- A small drawer for hooks and press studs, hidden in the toe of a desk figure. It should gleam like metal through a smoked clear cap.
- Datum: the plane of the cap's mouth, and the toe's lower edge.
- Cap: inside it is 43 wide and 13.8 high at the mouth, 34.8 wide and 11.5 high at 13 mm out, and 19.3 deep, with a round roof. Its floor lies 2.7 above the lower edge.
- Behind the mouth is a sleeve 10.9 wide and 1.7 high, narrowing to 10.7 and 1.5 at its back end, centred 4.05 above the lower edge and running back 10 mm. There is free room to 15 mm.
- A sprung leaf under the sleeve carries a pip, 4 wide, at 10 mm back. It rises 0.45 into whatever slides there and should hold with about 2.5 N.
- The cap comes off first; then the drawer is pulled straight out and lifted away.
- Needed: 120,000 a year.

A metallic look on a shape with a tab and a latch window points to ABS, moulded and then chrome plated, since ABS takes plating well. The layers of metal add about 0.03 mm a side, thin enough to leave the fits alone.

The tray is 32 mm wide and 15.4 mm long. Its outer corners have a 9 mm radius, because the cap narrows towards its tip. It is walled all round, so that studs stay in when it is pulled out, and open above, so that they show. The rim stops at 10 mm, under the curve of the roof.

A tab, 10.5 mm wide and 1.3 mm thick, runs 12.5 mm back through the sleeve and carries the tray. A window in it, 4.6 mm wide, takes the pip. The tab's end corners are cut back 1 mm to find the sleeve. Walls are about 1.2 mm with 1° of draft, and the mould parts at floor level.

CAD program (CadQuery, mm):

```python
"""Toe tin. A plated drawer for hooks and press studs, open above and walled all round."""

import cadquery as cq

DRAFT = 1
BAND_FLOOR = 1.4
TIN_WIDE, TIN_LONG, TIN_CORNER, TIN_Y = 32, 15.4, 9, (3.4, 10)
TIN_WALL, TAB_WIDE, TAB_LONG = 1.3, 10.5, 12.5  # the tin's tab slides into the sleeve behind the cap's mouth
LEAF_WIDE = 5
LEAF_LONG = 8.5
TOE_SEAT = BAND_FLOOR + 0.1  # the leaf's root lies so far behind the cap's mouth


def upright(y):
    """In a toe: out along the foot, across, up."""
    return cq.Workplane("ZX", origin=(0, y, 0))


def tin_plan(inset=0.0):
    half, tip = TIN_WIDE / 2 - inset, TIN_LONG - inset
    return (
        cq.Sketch()
        .polygon([(inset, -half), (tip, -half), (tip, half), (inset, half), (inset, -half)])
        .vertices("<X")
        .fillet(1.8 - inset)
        .reset()
        .vertices(">X")
        .fillet(TIN_CORNER - inset)
        .reset()
    )


(low, rim), half = TIN_Y, TAB_WIDE / 2
floor, pip = low + TIN_WALL, -TOE_SEAT - LEAF_LONG

body = upright(floor).placeSketch(tin_plan()).extrude(rim - floor, taper=DRAFT)
base = upright(floor).placeSketch(tin_plan()).extrude(low - floor, taper=25)
cavity = upright(rim).placeSketch(tin_plan(TIN_WALL - 0.1)).extrude(floor - rim, taper=DRAFT)
tab = (
    upright(floor)
    .polyline([(1, -half), (1, half), (1 - TAB_LONG, half), (-TAB_LONG, half - 1), (-TAB_LONG, 1 - half), (1 - TAB_LONG, -half)])
    .close()
    .extrude(low - floor, taper=DRAFT)
)
catch = (
    upright(low)
    .center(pip + 0.5, 0)
    .rect(2.2, LEAF_WIDE - 0.4)
    .extrude(floor - low, taper=DRAFT)
)

result = body.union(base).cut(cavity).union(tab).cut(catch)
```
